Each driven wheel of a small tracked robot has two toothed discs. This is the one away from the motor, and 4,000 are needed a year.

Measured from the wheel's axis:
- Track: 9.4 mm pitch, 14 links to a turn, pins on a 21.1 mm radius. Its round knuckles are 3.6 mm across and its tooth windows 3.2 mm wide.
- Three M3 standoffs on a 10 mm radius join the discs. One lies in line with a tooth gap.
- Both discs have a 2.5 mm hole at 14.5 mm radius, opposite that standoff. A slightly thinner pin through both holes lines up the teeth while the screws are tightened, and is taken out before the track goes on.
- An M4 screw with a 9 mm washer holds the inner disc to the motor's coupling. It must go in and out through this disc.
- The axis is 24 mm above the floor, which the teeth must not touch.
- Stall torque is 0.5 N m. Pupils handle the edges.

At stall the track pulls 0.5 N m / 21.1 mm = 24 N. Even if one tooth takes it all, a 2 mm disc sees only 24 / (3.6 x 2) = 3.3 MPa under the knuckle. Laser-cut 5052-H32 is ample, and 2 mm leaves 0.6 mm each side in the track's windows. Tumbling takes off the sharp edges.

The tooth gaps have 2.05 mm radius seats, 0.25 mm more than the knuckle, and straight flanks that open outward to let the links leave. The disc is 46 mm across, so its tips stand 1.9 mm above the pins. When a tooth points straight down, the wheel rests on the pins either side of it and its axis sinks by 21.1 x (1 - cos 12.9°) = 0.5 mm. The tip then stays just under 0.5 mm off the floor.

A hexagonal opening, 12 mm across flats, passes the washer and screw. Its flats face the standoff holes and leave 2.4 mm of metal there. Because a hole lines up with a tooth gap, the disc fits either way up.

The part in build123d (millimetres):

```python
"""Outer sprocket disc."""

import math
from build123d import *

CLEAR = {2: 2.2, 2.5: 2.7, 3: 3.2}  # clearance holes
LINK_PITCH = 9.4
TEETH = 14
PITCH_R = LINK_PITCH / 2 / math.sin(math.pi / TEETH)
DISC_T = 2
BOLT_R = 10
SPROCKET_D = 46
SEAT_R = 2.05
SEAT_LIFT = 0.2
FLANK = 30
SPROCKET_CLOCK = 180 / TEETH
INDEX_R, INDEX_D = 14.5, 2.5  # a pin through both discs lines up their teeth while the screws are tightened
OPENING_AF = 12
CUT = Mode.SUBTRACT


def whole(half):
    """The points of a symmetrical outline, from those of its +y half."""
    return [(x, -y) for x, y in half] + half[::-1]


def turned(point, angle):
    c, s = math.cos(math.radians(angle)), math.sin(math.radians(angle))
    return point[0] * c - point[1] * s, point[0] * s + point[1] * c


def tooth_gap():
    """A seat for a knuckle, with straight flanks that open toward +x."""
    foot, reach = turned((0, SEAT_R), FLANK), turned((SPROCKET_D / 2 - PITCH_R + SEAT_R, 0), FLANK)
    top = (foot[0] + reach[0], foot[1] + reach[1])
    with BuildSketch() as gap:
        with BuildLine():
            Polyline(*whole([foot, top]))
            ThreePointArc(foot, (-SEAT_R, 0), (foot[0], -foot[1]))
        make_face()
    return gap.sketch


opening_af = OPENING_AF

gap = tooth_gap()
with BuildPart() as disc:
    with BuildSketch() as teeth:
        Circle(SPROCKET_D / 2)
        with PolarLocations(PITCH_R + SEAT_LIFT, TEETH, 90):
            add(gap, mode=CUT)
        fillet([v for v in teeth.vertices() if math.hypot(v.X, v.Y) > PITCH_R and abs(v.Y) > 1], 0.8)
        RegularPolygon(opening_af / 2, 6, major_radius=False, rotation=SPROCKET_CLOCK + 30, mode=CUT)
        with PolarLocations(BOLT_R, 3, SPROCKET_CLOCK):
            Circle(CLEAR[3] / 2, mode=CUT)
        with Locations(turned((-INDEX_R, 0), SPROCKET_CLOCK)):
            Circle(INDEX_D / 2, mode=CUT)
    extrude(amount=DISC_T)

result = disc.part
```
